Mud and water reach the wheel shaft of a field robot where it leaves the gearbox. A rubber lip seal runs there, on this part. Positions run outward from the face of a ball bearing.

- It slides on a 20 mm shaft and turns with it, at up to 110 rpm.
- It fills the 13 mm between the bearing's inner ring, 27 mm across, and the flat end of a wheel hub, 31 mm across.
- The wheel nut clamps it between them with about 25 kN.
- The seal is for a 28 mm shaft and sits from 2 to 9 mm. At assembly it is pushed on from the hub's end.
- 40 a year.

Grit held under a seal's lip wears a groove in soft steel, and wet soil rusts it. A sleeve of hardened 420 stainless steel resists both, and it can be replaced without a new shaft. It is turned and hardened, then bore and seal track are ground.

The outside is 28 mm. The last 3 mm before the hub taper to 25.3 mm, so that the lip opens gradually as it goes on. The taper starts at 10 mm, which is 1 mm clear of the seal.

That taper also makes the hub's end the smaller contact. With the bore's edges broken by 0.3 mm, a ring from 20.6 to 25.3 mm is left, 169 mm², and 25 kN presses on it with about 150 MPa. At the other end a 0.5 mm chamfer brings the face to 27 mm, the same as the bearing's ring, so it stays clear of the bearing's seal.

CAD program (FreeCAD, mm):

```python
"""Seal sleeve. z runs outward; the bearing's face is at z = 43, and the hub's end at z = 56."""

import FreeCAD as App
import Part
from FreeCAD import Vector

LEAD = 0.5  # lead-in chamfers
BEARING_FIT = 0.01
BEARINGS = {"6000": (10, 15.1, 26, 8), "6001": (12, 17.1, 28, 8), "6002": (15, 20.4, 32, 9), "6004": (20, 27, 42, 12)}  # bore, inner ring, outside, width; all sealed
BEARING_Z = {"6000": -82, "6001": -4, "6002": 3, "6004": 31}
SLEEVE_OD = 28
SEAL_LEAD = (25.3, 3)
HUB_Z = (56, 90)


def seat(bearing):
    """The radii of a bearing's two seats, and its two faces. The inner rings turn under the load and are pressed on k5; the outer rings slide in H7."""
    bore, _, outside, wide = BEARINGS[bearing]
    return (bore + BEARING_FIT) / 2, (outside + BEARING_FIT) / 2, BEARING_Z[bearing], BEARING_Z[bearing] + wide


def bore_outline(d, z):
    return [(d / 2 + 0.3, z[0]), (d / 2, z[0] + 0.3), (d / 2, z[1] - 0.3), (d / 2 + 0.3, z[1])]


SLEEVE_BORE, SLEEVE_Z = BEARINGS["6004"][0], (seat("6004")[3], HUB_Z[0])
SLEEVE_OUTSIDE = [(SLEEVE_OD / 2 - LEAD, SLEEVE_Z[0]), (SLEEVE_OD / 2, SLEEVE_Z[0] + LEAD), (SLEEVE_OD / 2, SLEEVE_Z[1] - SEAL_LEAD[1]), (SEAL_LEAD[0] / 2, SLEEVE_Z[1])]
outline = SLEEVE_OUTSIDE + bore_outline(SLEEVE_BORE, SLEEVE_Z)[::-1]

profile = Part.Face(Part.makePolygon([Vector(r, 0, z) for r, z in outline + outline[:1]]))
result = profile.revolve(Vector(0, 0, 0), Vector(0, 0, 1), 360)
Part.show(result)
```
